A child's rigid brace boot opens at the front so that a weak foot can be laid in. Design the removable front.

Datum: the floor under the shin bars, x to the rear.
- The boot's edge runs from the toe at height 17 to (−64, 17), then through (−4, 44), (−2, 80), (8, 112), (9, 154), (−11, 196) and (−17, 240) to the top rim, with rounded corners.
- Along it the boot has a lip 4 mm wide, its outer face 1.9 mm below the boot's outer surface. The front must continue that surface, including two bosses beside the calf.
- The boot's wall is 3.5 mm; the front may not reach further in.
- The toes stay open ahead of x = −134.
- Three 30 mm straps pass over it: at heights 145 and 86, and over the forefoot at x = −82. They alone hold it.
- It must let sweat dry and come off by hand.

Body weight doesn't pass through it. Thirty a year, each to the wearer's size.

A doubly curved shell in a new size each time rules out tooling, so this is powder-printed PA12, which needs no supports under the curve and is tough in thin walls.

I take the boot's own outer surface and cut it back 0.8 mm from the boot's edge, so the two never bind there. The wall is 2.5 mm, thinner than the boot's, because only strap pull loads it. Near the edge it is thinned from inside to 1.6 mm. It then laps over the boot's lip with 0.3 mm between them, and the lip keeps it from sliding inward or sideways when the straps tighten. No screw or hinge is needed.

The thinning reaches 4.8 mm from the boot's edge, which leaves 0.8 mm beyond the lip's end too. If it stopped at 4 mm, just where the lip ends, the full wall would butt against the lip's end with no gap, and a print a few tenths of a millimetre oversize would stand off the boot.

The front parts of the two bosses stay solid. At the toe the shell simply ends at x = −134.

Vent slots 3 mm wide let moisture out: six down each side of the shin and three along each side of the foot. They are curved arcs that follow the shape.

CAD program (CadQuery, mm):

```python
"""Left boot cover."""

import math
import cadquery as cq

LEG_Y = 94  # from the wearer's middle to the leg's centre, which is y = 0 here; it only sets how far cuts reach
KNEE_Z = 350
BOOT = [
    (-154, 3, 71, 3, 45, 2.7, 0.14, 1),
    (-155, 17, 76, 11, 47, 2.7, 0.14, 1),
    (-151, 31, 78, 19, 46.5, 2.6, 0.11, 1),
    (-138, 44, 79, 26, 44.5, 2.4, 0.03, 1),
    (-112, 52, 78, 33, 43, 2.2, -0.04, 1),
    (-79, 57, 76, 42, 42, 2.1, -0.06, 0.95),
    (-51, 63, 72, 53, 40.5, 2.1, -0.05, 0.9),
    (-33, 76, 66, 72, 38.5, 2.1, -0.02, 0.8),
    (-24, 98, 61, 96, 37.5, 2.1, 0, 0.7),
    (-23, 125, 60, 125, 38.5, 2.1, 0, 0.5),
    (-28, 170, 64, 170, 43, 2.2, 0, 0.25),
    (-34, 215, 69, 215, 47, 2.3, 0, 0),
    (-36, 250, 72, 250, 47.5, 2.4, 0, 0),
    (-36, 290, 69, 290, 47.5, 2.4, 0, 0),
]
BOOT_TOP = 277
BOOT_WALL = 3.5
COVER_WALL = 2.5
COLLAR = [(-45, 286, 0), (-19, BOOT_TOP, 20), (19, BOOT_TOP, 30), (48, 286, 60), (80, 286, 0)]  # the rim rises ahead of and behind the bosses: x, z, corner radius
SPLAY, SPLAY_AT = 0.05, -100  # the foot points inward about this x
RIM_Z, TOE_X = 17, -134
SEAM = [(-64, RIM_Z, 60), (-4, 44, 22), (-2, 80, 60), (8, 112, 60), (9, 154, 30), (-11, 196, 40), (-17, 240, 100)]  # x, z, corner radius
SEAM_GAP, LIP, LIP_PLAY = 0.8, 4, 0.3
BOSS_BOTTOM = 203
BOSS_OFF = 57
BOSS_ROUND = 2.5
BOSS_PLAN = [(-20, 20, 0), (-27, 32, 3), (-14, BOSS_OFF, 14), (14, BOSS_OFF, 25), (38, 42, 3), (36, 20, 0)]
VENT_W = 3
SHIN_VENTS = [((7, 266), (13, 256), (16, 243)), ((17, 236), (17, 222), (16, 209)), ((15, 203), (14, 195), (12, 187)), ((12, 181), (10, 168), (9, 156)), ((8, 150), (7, 138), (7, 126)), ((7, 120), (7, 109), (8, 98))]  # y, z
FOOT_VENTS = [((-128, 23), (-119, 28), (-109, 31)), ((-103, 32), (-94, 31), (-84, 27)), ((-74, 20), (-63, 14), (-52, 11))]  # x, y


def polar(r, degrees):
    return r * math.cos(math.radians(degrees)), r * math.sin(math.radians(degrees))


def rounded_polygon(workplane, corners):
    """A closed outline through corners (x, y, radius), the first of them sharp."""
    outline = workplane.moveTo(*corners[0][:2])
    for k, (x, y, r) in enumerate(corners[1:], 1):
        if not r:
            outline = outline.lineTo(x, y)
            continue
        corner = cq.Vector(x, y)
        back = (cq.Vector(*corners[k - 1][:2]) - corner).normalized()
        on = (cq.Vector(*corners[(k + 1) % len(corners)][:2]) - corner).normalized()
        half = back.getAngle(on) / 2
        start = corner + back * (r / math.tan(half))
        middle = corner + (back + on).normalized() * (r / math.sin(half) - r)
        end = corner + on * (r / math.tan(half))
        outline = outline.lineTo(start.x, start.y).threePointArc((middle.x, middle.y), (end.x, end.y))
    return outline.close()


def even(rows, count, reach):
    """Rows at even steps, on curves that pass through the given ones and never overshoot them."""
    steps = [reach(a, b) for a, b in zip(rows, rows[1:])]
    rates = [[(v - u) / h for u, v in zip(a, b)] for a, b, h in zip(rows, rows[1:], steps)]
    slopes = [rates[0], *([2 * p * q / (p + q) if p * q > 0 else 0 for p, q in zip(a, b)] for a, b in zip(rates, rates[1:])), rates[-1]]
    run, out = [sum(steps[:k]) for k in range(len(steps) + 1)], []
    for i in range(count):
        s = i * run[-1] / (count - 1)
        k = min(sum(r <= s for r in run), len(steps)) - 1
        t, h = (s - run[k]) / steps[k], steps[k]
        out.append([(1 + 2 * t) * (1 - t) ** 2 * a + t * (1 - t) ** 2 * h * p + t * t * (3 - 2 * t) * b + t * t * (t - 1) * h * q for a, b, p, q in zip(rows[k], rows[k + 1], slopes[k], slopes[k + 1])])
    return out


def oval(fullness, count):
    """Points round a unit oval, from the rear: fullness 2 is a circle, more is squarer."""
    ways = [polar(1, 360 * k / count) for k in range(count)]
    return [(c / size, s / size) for c, s in ways for size in [(abs(c) ** fullness + abs(s) ** fullness) ** (1 / fullness)]]


def ring(points):
    return cq.Wire.assembleEdges([cq.Edge.makeSpline(points, periodic=True, parameters=list(range(len(points) + 1)))])


def splay(x, share=1):
    return -share * SPLAY * (x - SPLAY_AT)


def last(depth=0, rings=34, count=36):
    """Rings of points on the left boot, so far under its skin."""
    reach = lambda a, b: math.sqrt(((a[0] - b[0]) / 2.2) ** 2 + (a[1] - b[1]) ** 2) ** 0.75
    grid = []
    for x0, z0, x1, z1, half, fullness, taper, share in even(BOOT, rings, reach):
        row = []
        for c, s in oval(fullness, count):
            x = x0 + (x1 - x0) * (c + 1) / 2
            row.append(cq.Vector(x, half * s * (1 - taper * c) + splay(x, share), z0 + (z1 - z0) * (c + 1) / 2))
        grid.append(row)
    if not depth:
        return grid
    out = []
    for i, row in enumerate(grid):
        below, above = grid[max(i - 1, 0)], grid[min(i + 1, rings - 1)]
        points = [p - (row[(k + 1) % count] - row[k - 1]).cross(above[k] - below[k]).normalized() * depth for k, p in enumerate(row)]
        out.append([cq.Vector(p.x, p.y, row[0].z + (1 if i else -1)) for p in points] if i in (0, rings - 1) else points)
    return out


def boot_body(depth):
    return cq.Workplane(obj=cq.Solid.makeLoft([ring(row) for row in last(depth)]))


def boss(way):
    """The lump that takes a shin bar."""
    plan = [(x, way * y, r) for x, y, r in BOSS_PLAN]
    return (
        rounded_polygon(cq.Workplane("XY", origin=(0, 0, BOSS_BOTTOM)), plan)
        .extrude(BOOT[-1][1] - BOSS_BOTTOM - 1)
        .faces("<Z")
        .edges()
        .fillet(BOSS_ROUND)
    )


def boot_skin():
    """The left boot's outside."""
    above_collar = [*COLLAR, (COLLAR[-1][0], KNEE_Z, 0), (COLLAR[0][0], KNEE_Z, 0)]
    return (
        boot_body(0)
        .union(boss(1))
        .union(boss(-1))
        .cut(rounded_polygon(cq.Workplane("XZ"), above_collar).extrude(LEG_Y, both=True))
    )


def ahead_of_seam(shift=0, toe=-200):
    """All that lies ahead of and above the seam, moved so far forward."""
    top = KNEE_Z
    corners = [(toe, top, 0), (toe, RIM_Z + shift, 0), *((x - shift * (k > 0), z + shift * (k < 2), r) for k, (x, z, r) in enumerate(SEAM)), (SEAM[-1][0] - shift, top, 0)]
    return rounded_polygon(cq.Workplane("XZ"), corners).extrude(LEG_Y, both=True)


def vent(workplane, points, length):
    start, middle, end = points
    return workplane.moveTo(*start).threePointArc(middle, end).offset2D(VENT_W / 2).extrude(length)


def make_left_boot_cover():
    cover = (
        boot_skin()
        .intersect(ahead_of_seam(SEAM_GAP, TOE_X))
        .cut(boot_body(COVER_WALL))
        .cut(boot_body(BOOT_WALL / 2 - LIP_PLAY / 2).cut(ahead_of_seam(LIP + SEAM_GAP)))  # clear of the lip's end too
    )
    for way in (1, -1):
        for line in SHIN_VENTS:
            cover = cover.cut(vent(cq.Workplane("YZ", origin=(-15, 0, 0)), [(way * y, z) for y, z in line], -35))
        for line in FOOT_VENTS:
            cover = cover.cut(vent(cq.Workplane("XY", origin=(0, 0, RIM_Z + 2 * LIP)), [(x, way * y + splay(x)) for x, y in line], 50))
    return cover


result = make_left_boot_cover()
```
